- Closes the top of a pocket quadcopter's shell and forms the air inlets of its four ducted propellers.
- Datum: craft's centre, on its underside; z up, tail toward +y.
- Shell: rim at z 12.1, outline 85 x 102 mm, corners R20.5. Duct walls at (±22, ±30.5), bore R18.5, end at z 8.4; above them the rim leaves R19.55 free, with a 0.4 mm chamfer at its top edge.
- Wall gaps to close around grilles, USB socket and button, down to z 6.4: 41.6 mm wide at each side, 20.2 at the tail round x −1.6; at x −7, 7.9 wide to z 5.4.
- In these gaps: grille windows round y 0, z 6.4, with a field 20.4 mm wide and 11 high and wings that taper from 7.4 to 4.5 high, 35.8 wide in all; USB socket 8.94 x 3.2 at x 1.6, z 6.4; button 4.6 x 2.3 at x -7, z 5.4.
- Propellers: R17.7, tops at z 12.7.
- Battery: 60 mm along x, 17 wide, 13 g, top at z 11.6. It must stay put in a 1.5 m fall. Fences in the shell hold its corners and leave 14.4 mm free between them at each end; 0.5 mm of foam tape lies between battery and lid.
- Six 1.4 mm screws come from below at (±37.3, ±12.8) and (0, ±38). Surfaces to clamp there: z 3.3, but 4.8 at (0, 38).
- Height limit 13.6 mm; 30,000 a year.

A thin lid with many features on one side, 30,000 times a year, is an injection moulding. PC-ABS gives a 0.9 mm top the toughness for falls.

Four rings hang from the lid into the rim's round corners with 0.08 mm of play, so they locate the deck as well as carry the air. They end 0.1 mm above the duct walls, so the lid seats on the rim and not on the ducts. Each inlet opens in a quarter ellipse from R18.5 at z 10.8 to R19.8 at the top, which leads air in without a sharp edge.

Tabs fill the gaps in the walls. Their ends lean 3 degrees, so they enter freely and close at the end.

Two walls, 1.1 mm thick and 13 mm wide, stand about 0.3 mm from the battery's ends. Two gussets each carry its push outward. Six tapered posts reach down to the given surfaces, so each screw pulls the lid shut and clamps what lies below.

The part in CadQuery (millimetres):

```python
"""Deck."""

import math
import cadquery as cq

WIDTH, LENGTH, HEIGHT = 85, 102, 13
CORNER_R = 20.5  # concentric with the ducts
WALL, RIB, DRAFT, EDGE_R = 0.9, 1.1, 0.75, 0.4
SLOPE = math.tan(math.radians(DRAFT))
PLAY = 0.1  # between mouldings
INNER_R = WALL / 2
ROOT_R = 0.25
RIM_T, RIM_Z = 0.95, HEIGHT - WALL  # the deck lies on the frame's rim
ROTOR_X, ROTOR_Y = WIDTH / 2 - CORNER_R, LENGTH / 2 - CORNER_R
THROAT_R, MOUTH_R, INLET_Z = 18.45, 19.8, 10.8
SEAM_Z = 8.4  # the frame's duct walls end, the deck's inlet rings begin
TAB_Z, TAB_T, SIDE_TAB_W = 6.4, 1, 41.4  # the deck's tabs close the upper half of each opening
TAB_LEAN = 3  # the upright seams at the tabs' ends lean, since the frame's mould shuts along them
STATIONS = [(sx * ROTOR_X, sy * ROTOR_Y) for sx in (1, -1) for sy in (1, -1)]
MOTOR_Z = 4
FIELD_W, FIELD_H, GRILLE_L, WING_ROOT_H, WING_TIP_H, WING_R = 20.4, 11, 35.8, 7.4, 4.5, 2.5
GRILLE_X = 41.35
BACKING_X, BACKING_L, BACKING_H = GRILLE_X - PLAY - RIB / 2, 18, 1.1  # ribs behind the middle field
TAIL_TAB_X, TAIL_TAB_W = -1.6, 20
USB_X = 1.6
USB_Y = 50.7
USB_W = 8.94
USB_H = 3.2
USB_RECESS = (10.6, 4.8)
BUTTON_X = -7
BUTTON_W = 4.6
BUTTON_H = 2.3
SWITCH_BODY = (3, 2.5, 1.2)
PORT_TOP = TAB_Z - USB_H / 2
BUTTON_Z, BUTTON_TAB_W = PORT_TOP + SWITCH_BODY[2] / 2, 7.7  # in line with the switch behind the button; the deck's tab reaches down to it
BOARD_T = 0.8
BOARD_Z = 2.5
BOARD_TOP = BOARD_Z + BOARD_T
SIDE_SCREWS = [(sx * 37.3, sy * 12.8) for sx in (1, -1) for sy in (1, -1)]
END_SCREW_Y = 38
POSTS = [*((x, y, BOARD_TOP) for x, y in SIDE_SCREWS), (0, -END_SCREW_Y, BOARD_TOP), (0, END_SCREW_Y, PORT_TOP)]  # x, y, foot of the post
POST_D = 3
BODY_PILOT = 1.15
CELL = (60, 17, 6.5)
CELL_GAP, CELL_LEAD_IN = 0.25, 0.5
FENCE_X = CELL[0] / 2 + CELL_GAP
END_WALL_W, END_WALL_H, GUSSET_Y = 13, 5.5, 4  # the deck's walls that take the cell's weight in a fall on one side


def plan(z, inset=0):
    """The body's outline at height z, drawn in by inset."""
    return (
        cq.Sketch()
        .rect(WIDTH - 2 * inset, LENGTH - 2 * inset)
        .vertices()
        .fillet(CORNER_R - inset)
        .moved(cq.Location((0, 0, z)))
    )


def hanging_block(x, y, width, length, depth, draft=DRAFT):
    """A block that hangs from the deck's underside and narrows downwards."""
    narrowing = 2 * depth * math.tan(math.radians(draft))
    return (
        cq.Workplane("XY", origin=(x, y, RIM_Z))
        .rect(width, length)
        .workplane(offset=-depth)
        .rect(width - narrowing, length - narrowing)
        .loft(ruled=True)
    )


def grille_outline():
    """Middle field and two wings, about the field's centre."""
    half = [(FIELD_W / 2, WING_ROOT_H / 2), (GRILLE_L / 2, WING_TIP_H / 2), (GRILLE_L / 2, -WING_TIP_H / 2), (FIELD_W / 2, -WING_ROOT_H / 2)]
    points = [(x, -y) for x, y in half] + [(-x, y) for x, y in half]
    return (
        cq.Sketch()
        .polygon([*points, points[0]])
        .vertices("<X or >X")
        .fillet(WING_R)
        .reset()
        .rect(FIELD_W, FIELD_H)
        .clean()
    )


def wall_openings():
    """Grille windows, USB opening and button hole: frame and deck each form one half."""
    grilles = (
        cq.Workplane("YZ", origin=(GRILLE_X - PLAY, 0, TAB_Z))
        .placeSketch(grille_outline())
        .extrude(3)
        .mirror("YZ", union=True)
    )
    usb = (
        cq.Workplane("XZ", origin=(USB_X, LENGTH / 2 + 2, TAB_Z))
        .slot2D(USB_W + 2 * PLAY, USB_H + 2 * PLAY)
        .extrude(3.2)
    )
    button = (
        cq.Workplane("XZ", origin=(BUTTON_X, LENGTH / 2 + 2, BUTTON_Z))
        .slot2D(BUTTON_W + 3 * PLAY, BUTTON_H + 3 * PLAY)
        .extrude(3.2)
    )
    recess = (
        cq.Workplane("XZ", origin=(USB_X, USB_Y, TAB_Z))
        .rect(*USB_RECESS)
        .extrude(USB_Y - LENGTH / 2 - 2)
        .edges("|Y")
        .fillet(1.2)
    )
    return grilles.union(usb).union(button).union(recess)


def tab_notches():
    """The tabs' own outline in the side and tail walls."""
    depth = RIM_Z - TAB_Z - PLAY
    return (
        hanging_block(WIDTH / 2, 0, 3.4, SIDE_TAB_W, depth, TAB_LEAN)
        .union(hanging_block(-WIDTH / 2, 0, 3.4, SIDE_TAB_W, depth, TAB_LEAN))
        .union(hanging_block(TAIL_TAB_X, LENGTH / 2, TAIL_TAB_W, 3.4, depth, TAB_LEAN))
        .union(hanging_block(BUTTON_X, LENGTH / 2, BUTTON_TAB_W, 3.4, RIM_Z - BUTTON_Z - PLAY, TAB_LEAN))
    )


def inlet():
    """The air's way through the deck: a drafted throat that opens in a quarter ellipse."""
    low, high = THROAT_R + (SEAM_Z - MOTOR_Z) * SLOPE, THROAT_R + (INLET_Z - MOTOR_Z) * SLOPE
    lean = 0.02
    centre = MOUTH_R - lean
    mouth = [
        (centre - (centre - high) * math.cos(a) + lean * math.sin(a), INLET_Z + (HEIGHT - INLET_Z) * math.sin(a))
        for a in (math.radians(15 * i) for i in range(1, 7))
    ]
    return (
        cq.Workplane("XZ")
        .moveTo(0, HEIGHT)
        .lineTo(0, SEAM_Z)
        .lineTo(low, SEAM_Z)
        .lineTo(high, INLET_Z)
        .spline(mouth, tangents=[(lean, HEIGHT - INLET_Z), (1, 0)], includeCurrent=True)
        .close()
        .revolve(360, (0, 0, 0), (0, 1, 0))
    )


def make_deck():
    deck = (
        cq.Workplane("XY")
        .placeSketch(plan(RIM_Z))
        .extrude(WALL, taper=DRAFT)
        .faces(">Z")
        .edges()
        .fillet(EDGE_R)
    )

    # inlet rings
    ring_r, ring_z = CORNER_R - RIM_T - 0.8 * PLAY, SEAM_Z + PLAY
    ring_h = RIM_Z - ring_z
    for x, y in STATIONS:
        ring = cq.Solid.makeCone(ring_r - ring_h * SLOPE, ring_r, ring_h, cq.Vector(x, y, ring_z))
        deck = deck.union(ring).edges(cq.selectors.NearestToPointSelector((x, y, RIM_Z))).fillet(INNER_R)
    deck = deck.faces("<Z").edges().chamfer(0.2)
    air = inlet()
    for x, y in STATIONS:
        deck = deck.cut(air.translate((x, y, 0)))

    # tabs that complete the side and tail walls
    inside = (
        cq.Workplane("XY")
        .placeSketch(plan(RIM_Z, TAB_T), plan(0, TAB_T - RIM_Z * SLOPE))
        .loft(ruled=True)
        .faces(">Z")
        .edges()
        .fillet(INNER_R)
    )
    tabs = (
        cq.Workplane("XY")
        .placeSketch(plan(RIM_Z), plan(0, RIM_Z * SLOPE))
        .loft(ruled=True)
        .cut(inside)
        .intersect(tab_notches())
    )
    deck = deck.union(tabs).cut(wall_openings())

    # gusseted walls at the cell's ends, with a lead-in
    end_wall = (
        hanging_block(FENCE_X + RIB / 2, 0, RIB, END_WALL_W, END_WALL_H)
        .faces("<Z")
        .edges("<X")
        .chamfer(CELL_LEAD_IN)
    )
    gusset_x = FENCE_X + RIB / 2
    below = (
        cq.Workplane(
            cq.Plane(
                origin=(BACKING_X, 0, RIM_Z - BACKING_H / 2),
                xDir=(0, 1, 0),
                normal=(-END_WALL_H + BACKING_H, 0, BACKING_X - FENCE_X - RIB),
            )
        )
        .rect(30, 30)
        .extrude(-10)
    )
    for side in (1, -1):
        gusset = hanging_block(
            (gusset_x + BACKING_X) / 2, side * GUSSET_Y, BACKING_X - gusset_x, RIB - PLAY, END_WALL_H - CELL_LEAD_IN
        )
        end_wall = end_wall.union(gusset.cut(below))
    deck = (
        deck.union(end_wall.mirror("YZ", union=True))
        .edges()
        .filter(
            lambda e: abs(e.Center().z - RIM_Z) < 0.001
            and FENCE_X - 0.1 < abs(e.Center().x) < BACKING_X + 0.1
            and abs(e.Center().y) < END_WALL_W / 2 + 0.1
        )
        .fillet(ROOT_R)
    )

    # ribs that back the grilles' upper edges
    for side in (1, -1):
        deck = deck.union(hanging_block(side * BACKING_X, 0, RIB, BACKING_L, BACKING_H))

    # screw posts, which also clamp the boards
    for x, y, foot in POSTS:
        base, height = cq.Vector(x, y, foot), RIM_Z - foot
        deck = (
            deck.union(cq.Solid.makeCone(POST_D / 2, POST_D / 2 + height * SLOPE, height, base))
            .edges(cq.selectors.NearestToPointSelector((x, y, RIM_Z)))
            .fillet(ROOT_R)
            .cut(cq.Solid.makeCone(BODY_PILOT / 2, BODY_PILOT / 2 - height * SLOPE, height - 0.5, base))
            .cut(cq.Solid.makeCone(BODY_PILOT / 2 + 0.25, BODY_PILOT / 2, 0.3, base))
        )
    return deck


result = make_deck()
```
